This shaft carries the arm that swings a patient's foot: 14 N m of torque, and a 200 N sideways push acting 122 mm above the gearbox joint, which is z = 0. It runs in a 15 x 28 x 7 bearing from z = 0 to 7 and a 12 x 24 x 6 one from -30 to -24, with a keyed gear of 14 mm bore and a 5 x 5 x 20 key between them; a V-ring for a 20 mm shaft seals on the plate's face at z = 8. The arm, 5 mm thick, seats at z = 20 on four M4 screws at 13 mm radius with a 10.3 mm centre hole, and an angle sensor at z = -34.4 reads a 6 x 2.5 mm magnet in the shaft's lower end; make 300 a year.

The push decides the size. It puts about 780 N on the lower bearing, and so 19 N m at the upper end of the key seat. The 14 mm section, less its 3 mm deep seat, sees about 95 MPa from the push, well under the yield of 303 stainless. That steel turns freely, resists drips at the seal and is hardly magnetic, so it does not short the magnet's field.

All diameters step down from the flange: 20, 18, 15, 14, 12 and 9 mm. The bearings and the gear therefore go on from below, and the seats are turned in one chucking with the magnet's pocket, which keeps the magnet central.

The 18 mm collar bears on the upper bearing's inner ring only. The flange is 36 mm across and 6 mm thick, for full M4 threads, and a 10 mm pilot centres the arm. The lower end stops 1.1 mm short of the sensor.

CAD program (build123d, mm):

```python
"""Output shaft."""

from collections import namedtuple
from math import cos, radians, sin
from build123d import *

Bore = namedtuple("Bore", "kind at along d depth sink", defaults=(0,))
PITCH = {3: 0.5, 4: 0.7, 5: 0.8, 6: 1, 8: 1.25}  # ISO 261 coarse
DRILL_POINT = 0.3  # length of a 118 degree point, over the diameter
UP, DOWN = (0, 0, 1), (0, 0, -1)


def polar(radius, angle):
    return radius * cos(radians(angle)), radius * sin(radians(angle))


GEAR_BORE = 14
LOWER_BEARING_Z = -24
FLANGE_D = 36
FLANGE_Z = (14, 20)
FLANGE_SCREW_R = 13
PILOT_D = 10
SEAL_NECK_D = 20
SENSOR_SHAFT_D = 9
SENSOR_SHAFT_Z = -33.3
MAGNET_D = 6
MAGNET_T = 2.5
Key = namedtuple("Key", "w length seat roof")
GEAR_KEY = Key(5, 20, 4, 9.3)
GEAR_KEY_Z = -12
TIGHT, PRESS = 0.01, 0.02  # over the nominal diameter: both bearing journals, m5; the gear's seat
PLATE_T = 8
OUTPUT_SHAFT = [(SENSOR_SHAFT_D, SENSOR_SHAFT_Z), (12 + TIGHT, -30), (GEAR_BORE + PRESS, LOWER_BEARING_Z), (15 + TIGHT, 0), (18, 7), (SEAL_NECK_D, PLATE_T), (FLANGE_D, FLANGE_Z[0]), (PILOT_D, FLANGE_Z[1]), (0, 27.5)]
FLANGE_SCREWS = [polar(FLANGE_SCREW_R, 45 + 90 * k) for k in range(4)]
FLANGE_HOLES = [Bore("tap thru", (*p, FLANGE_Z[1]), DOWN, 4, FLANGE_Z[1] - FLANGE_Z[0]) for p in FLANGE_SCREWS]


def sketch_of(points, radii=0):
    """A polygon; radii rounds all its corners, or is a list with one radius a corner."""
    with BuildSketch() as sketch:
        Polygon(*points, align=None)
        for point, radius in zip(points, radii if isinstance(radii, list) else [radii] * len(points)):
            if radius:
                fillet(sketch.vertices().sort_by_distance((*point, 0))[0], radius)
    return sketch.sketch


def revolved(outline):
    """A solid round z from points (r, z)."""
    with BuildPart() as part:
        revolve(Plane.XZ * sketch_of(outline), Axis.Z)
    return part.part


def turned_outline(steps, bore=0, edge=0.3, face=0):
    """Points (r, z) of a stepped round piece, from its lower end up, with its outside edges broken. A shoulder narrower than face becomes a lead-in."""
    points, before = [(bore / 2, steps[0][1])], 0
    for (d, z0), (after, z1) in zip(steps, steps[1:]):
        points += [(d / 2 - edge, z0)] * (d > before + 2 * (edge + face)) + [(d / 2, z0 + edge)] if d > before and z1 - z0 > 1 else [(d / 2, z0)]
        points += [(d / 2, z1 - edge), (d / 2 - edge, z1)] if d > after and z1 - z0 > 1 else [(d / 2, z1)]
        before = d
    return [*points, (bore / 2, steps[-1][1])]


def core_of(bore):
    """Diameter and depth of the drilling under a tapped or reamed hole."""
    if bore.kind.startswith("tap"):
        return round(bore.d - PITCH[bore.d], 1), bore.depth + 3 * PITCH[bore.d]
    return round(bore.d) - 0.2, bore.depth + 1


def bore_shape(bore):
    r, edge = bore.d / 2, bore.sink / 2
    points = [(0, -1), *([(edge, -1), (edge, 0), (r, edge - r)] if edge else [(r, -1)]), (r, bore.depth)]
    if bore.kind in ("tap", "ream"):
        d, depth = core_of(bore)
        return revolved([*points, (d / 2, bore.depth), (d / 2, depth), (0, depth + DRILL_POINT * d)])
    return revolved([*points, (0, bore.depth + (DRILL_POINT * bore.d if bore.kind == "drill" else 0))])


def drill(bores):
    add([Plane(bore.at, z_dir=bore.along) * bore_shape(bore) for bore in bores], mode=Mode.SUBTRACT)


def slab(sketch, z0, z1, mode=Mode.ADD, on=Plane.XY, taper=0):
    """Extrudes a sketch from z0 to z1 along the normal of a plane."""
    extrude(on.offset(z0) * sketch, amount=abs(z1 - z0), dir=on.z_dir * (1 if z1 > z0 else -1), taper=taper, mode=mode)


def slot(a, b, width):
    with BuildSketch() as sketch:
        SlotCenterPoint(((a[0] + b[0]) / 2, (a[1] + b[1]) / 2), b, width)
    return sketch.sketch


def key_outline(key, z=0):
    """In y and z."""
    return slot((0, z - (key.length - key.w) / 2), (0, z + (key.length - key.w) / 2), key.w)


def cut_key_seat(key, z):
    slab(key_outline(key, z), key.seat, key.roof, Mode.SUBTRACT, Plane.YZ)


OUTPUT_OUTLINE = turned_outline(OUTPUT_SHAFT, face=0.4)
MAGNET_POCKET = Bore("flat", (0, 0, SENSOR_SHAFT_Z), UP, MAGNET_D + 0.1, MAGNET_T)

with BuildPart() as part:
    add(revolved(OUTPUT_OUTLINE))
    cut_key_seat(GEAR_KEY, GEAR_KEY_Z)
    drill([MAGNET_POCKET, *FLANGE_HOLES])

result = part.part
```
